- The lower plate of a drone's inner frame. It ties six arm roots together and carries the electronics.
- It lies on a flat moulded floor, 298 mm across, and must pass a 302 mm hatch.
- Datum: plate centre, x forward.
- Arm root blocks stand on it at ±30°, ±90° and ±150°, each with two M4 threads at radius 128.5 and 143.5. Their screws come from below, and the floor has a 9 mm hole for each head.
- Landing-gear bolts, M4, come from below at (±112.3, ±86.1), (±84.5, ±83.1) and (±100.8, ±62.3).
- Payload hangers, M3, come from below at (±34, ±58).
- A circuit board is held 8 mm above the underside at radius 50 on the six arm bearings, and at (-74, -11).
- A navigation unit is held at (-45, 116) and (-78, 97), and must not shift.
- A 16 mm socket passes at (116, 22), a push button's 9.5 mm body stands on the floor at (116, -22), and a 5 mm drain at (-120, 0).
- Load: each arm pulls outward with up to 770 N.
- Indoors, some damp. 50 needed yearly.

The load lies in the plane of the plate, so thin sheet does the work: 1.5 mm 6061-T6, laser-cut and anodised. Two M4 screws share an arm's 770 N, which puts 385/(4 x 1.5) = 64 MPa on each hole's edge.

The outline is a plain disc of 298 mm, the largest that the floor takes. It leaves 3.4 mm of metal outside the outer root holes.

Loose nuts on top would be out of reach once the electronics are in, and screw heads underneath can't be held once the plate lies on the floor. The landing-gear and hanger holes are therefore sized for clinch nuts, 5.4 and 4.2 mm, the board holes for pressed standoffs, and the two navigation holes for pressed studs.

A large centre hole and a ring of round windows take out weight between the fixings. One of them, 30 mm across, gives room for the push button's body. The plate is flat, so there is nothing to bend.

The window at (44.7, 100.5) is 40 mm across, while its neighbour at (0, 86) has 48 mm. Their centres are only 47.0 mm apart, so two windows of 48 mm would overlap by 1 mm and leave two sharp points, which can nick a lead. At 40 mm there is 47.0 - 24 - 20 = 3 mm of metal between the two.

CAD program (FreeCAD, mm):

```python
"""Floor deck."""

import math
import FreeCAD as App
import Part
from FreeCAD import Vector

ARMS = {1: -90, 2: 90, 3: 30, 4: -150, 5: -30, 6: 150}  # bearing of each arm
HULL_WALL = 2.5
BELLY_Z = 328
OUTLET_AT, OUTLET_HOLE = (116, 22), 16.2  # GX16 payload socket
BUTTON_AT = (116, -22)
VENT_AT, VENT_D = (-120, 0), 5  # drain and barometer vent
SOCKET_IN = 113
SHEET = 1.5
FLOOR_Z, FLOOR_R = BELLY_Z + HULL_WALL, 149
FLOOR_TOP, UNDER_Z = FLOOR_Z + SHEET, BELLY_Z - SHEET
ROOT_SCREWS = (15.5, 30.5)
ISOLATORS = (68, 116)
SKID_Y = 305
SLEEVE_D = 20
SKID_Z = SLEEVE_D / 2
TEE_X = 113
TEE_FLOOR = 8
LEG_BEND_R = 285
LEG_TOP_L = 30
LEG_SPLAY, LEG_LEAN, LEG_TURN, LEG_SLOPE = 9.5, 8, 11, 20  # at the foot: inward, toward the middle, about itself; at the top: below level
BRACKET_DROP = 9
BRACKET_BOLTS = [(7, -14), (7, 14), (-15.5, 0)]
POWER_HOLES_R = 50
TAIL_HOLE = (-74, -11)
X, Y, Z = Vector(1, 0, 0), Vector(0, 1, 0), Vector(0, 0, 1)
INERTIAL_AT = App.Placement(Vector(), App.Rotation(Z, 30)) * App.Placement(Vector(0, 123, FLOOR_TOP), App.Rotation())
INERTIAL_PITCH = 38
CORNERS = [(1, 1), (-1, 1), (1, -1), (-1, -1)]


def sin(angle):
    return math.sin(math.radians(angle))


def cos(angle):
    return math.cos(math.radians(angle))


def polar(radius, angle):
    return radius * cos(angle), radius * sin(angle)


def grid(size):
    return [(sx * size[0] / 2, sy * size[1] / 2) for sx, sy in CORNERS]


def point(place, x=0, y=0, z=0):
    return [round(v, 3) for v in place.multVec(Vector(x, y, z))]


def way(place, x=0, y=0, z=0):
    return [round(v, 6) for v in place.Rotation.multVec(Vector(x, y, z))]


def on_skid(sy):
    return App.Placement(Vector(0, sy * SKID_Y, SKID_Z), App.Rotation(X, sy * LEG_SPLAY))


def at_foot(sx, sy):
    """z up the leg, x the way that it bends."""
    tee = on_skid(sy) * App.Placement(Vector(sx * TEE_X, 0, 0), App.Rotation(Y, -sx * LEG_LEAN))
    return tee * App.Placement(Vector(0, 0, TEE_FLOOR), App.Rotation(Z, sy * (sx * LEG_TURN - 90)))


FOOT = at_foot(1, 1)
RISE_ALONG, RISE_ACROSS = way(FOOT, z=1)[2], way(FOOT, x=1)[2]
LEG_BEND = math.degrees(math.acos(sin(LEG_SLOPE) / math.hypot(RISE_ALONG, RISE_ACROSS)) + math.atan2(RISE_ACROSS, RISE_ALONG))
LEG_FOOT_L = (UNDER_Z - BRACKET_DROP - FOOT.Base.z - LEG_TOP_L * sin(LEG_SLOPE) - RISE_ACROSS * LEG_BEND_R * (1 - cos(LEG_BEND))) / RISE_ALONG - LEG_BEND_R * sin(LEG_BEND)
LEG_TOP = App.Placement(
    Vector(LEG_BEND_R * (1 - cos(LEG_BEND)), 0, LEG_FOOT_L + LEG_BEND_R * sin(LEG_BEND)), App.Rotation(Y, LEG_BEND)
) * App.Placement(Vector(0, 0, LEG_TOP_L), App.Rotation())


def at_bracket(sx, sy):
    """Under the belly plate, above the leg's end, x outward."""
    top = at_foot(sx, sy) * LEG_TOP
    x, y, _ = way(top, z=-1)
    return App.Placement(Vector(top.Base.x, top.Base.y, UNDER_Z), App.Rotation(Z, math.degrees(math.atan2(y, x))))


BRACKETS = [at_bracket(*corner) for corner in CORNERS]
LEG_BOLTS = [tuple(point(place, x, y)[:2]) for place in BRACKETS for x, y in BRACKET_BOLTS]
ROOT_HOLES = [polar(SOCKET_IN + x, a) for a in ARMS.values() for x in ROOT_SCREWS]
POWER_HOLES = [TAIL_HOLE, *(polar(POWER_HOLES_R, a) for a in ARMS.values())]
INERTIAL_STUDS = [tuple(point(INERTIAL_AT, s * INERTIAL_PITCH / 2)[:2]) for s in (1, -1)]
BELLY_HOLES = [(4.5, LEG_BOLTS), (3.4, grid(ISOLATORS)), (OUTLET_HOLE, [OUTLET_AT]), (VENT_D, [VENT_AT])]


def hole(radius, place):
    return Part.makeCylinder(radius, SHEET + 2, Vector(place[0], place[1], -1))


# the frame's lower plate
deck = Part.makeCylinder(FLOOR_R, SHEET)
holes = [hole(41, (0, 0))]
holes += [hole(24, place) for place in ((74, 0), (0, 86), (0, -86))]
holes.append(hole(20, polar(110, 66)))  # smaller, to leave 3 mm of metal beside the window at (0, 86)
holes += [hole(15, place) for place in (*grid((126, 100)), (-76, 14), (-118, 24), (-118, -24), BUTTON_AT)]
for d, places in ((5.4, LEG_BOLTS), (4.2, grid(ISOLATORS) + POWER_HOLES + ROOT_HOLES), (3, INERTIAL_STUDS), *BELLY_HOLES[2:]):
    holes += [hole(d / 2, place) for place in places]

result = deck.cut(holes)
Part.show(result)
```
